Design the running wheel of our rack shuttle. Positions are from the shuttle's middle.

- **Rail:** steel, centred at 525 mm, with a flat top 36 mm wide. The axle runs 100 mm above it.
- **Axle:** 45 h7, ending at 545.5 mm, with a 14 × 9 × 45 key centred at 517 mm.
- **Inboard:** the wheel stops against a sleeve at 490 mm.
- **Outboard:** a plate, 62 mm across and 9 mm thick, is screwed to the axle's end and keeps the wheel on with 0.5 mm of float.
- **Dock switch:** its nose is at 561 mm, 88 mm from the axle's centre line, and needs a flat steel flank within 8 mm.

Side guidance is done elsewhere. Normal load is 5.9 kN; at rail joints it can reach 17.7 kN. The wheel drives and brakes, up to its grip. Floors are damp and gritty. There are six wheels on each of two shuttles, and we build 40 such pairs a year, so we need 480 a year.

With guidance done elsewhere, the wheel is a plain disc, 200 mm in diameter and 65 mm wide. Its outer face is at 555 mm, 6 mm from the dock switch. A recess 70 mm across and 10 mm deep takes the end plate, so nothing stands proud. The recess floor is 0.5 mm short of the axle's end, which gives the float.

At 17.7 kN on 36 mm of rail, the contact pressure is about 420 MPa. C45 takes that, and its tread can be hardened against grit. The tread's edges have 4 mm chamfers.

On a dry rail grip can reach about 0.3, and at 17.7 kN the wheel then passes 530 N m. The key presses on the hub with about 220 MPa. Normalised C45 yields at about 300 MPa, so no longer hub is needed.

A disc this simple is turned from a sawn billet, with no pattern or die even at 480 a year. The keyway is broached, and the bore is ground after hardening, so the wheel runs true on the h7 axle. Blackening gives light rust protection.

The model, in build123d:

```python
"""Running wheel of the rack shuttle. Z runs outward along the axle, from the wheel's inboard face, 490 mm from the shuttle's middle."""

from build123d import *

KEY = {10: (8, 5, 3.3), 14: (9, 5.5, 3.8), 18: (11, 7, 4.4)}  # DIN 6885: height, depth in the shaft, depth in the hub
LEAD_IN = 1
SHAFT_D, SHAFT_KEY = 45, 14  # the axle's diameter and its key's width
CHILD_WHEEL = (200, 65)
WHEEL_RECESS = (70, 10)


def block(x, y, z, mode=Mode.ADD):
    """A box between two limits on each axis; a single number is a size about the middle."""
    x, y, z = [v if isinstance(v, tuple) else (-v / 2, v / 2) for v in (x, y, z)]
    with Locations((sum(x) / 2, sum(y) / 2, sum(z) / 2)):
        Box(x[1] - x[0], y[1] - y[0], z[1] - z[0], mode=mode)


def half_section(*points):
    """The (radius, z) outline of a turned piece."""
    with BuildSketch(Plane.XZ) as section:
        Polygon(*points, align=None)
    return section.sketch


def keyway(shaft, width, z):
    block((0, shaft / 2 + KEY[width][2]), width, z, Mode.SUBTRACT)


def child_wheel_outline():
    bore_r, tread, width, recess, floor = SHAFT_D / 2, CHILD_WHEEL[0] / 2, CHILD_WHEEL[1], WHEEL_RECESS[0] / 2, CHILD_WHEEL[1] - WHEEL_RECESS[1]
    return [(bore_r, LEAD_IN), (bore_r + LEAD_IN, 0), (tread - 4, 0), (tread, 4), (tread, width - 4), (tread - 4, width), (recess + LEAD_IN, width), (recess, width - LEAD_IN), (recess, floor), (bore_r, floor)]


with BuildPart() as piece:
    revolve(half_section(*child_wheel_outline()), Axis.Z)
    keyway(SHAFT_D, SHAFT_KEY, (0, CHILD_WHEEL[1]))

result = piece.part
```
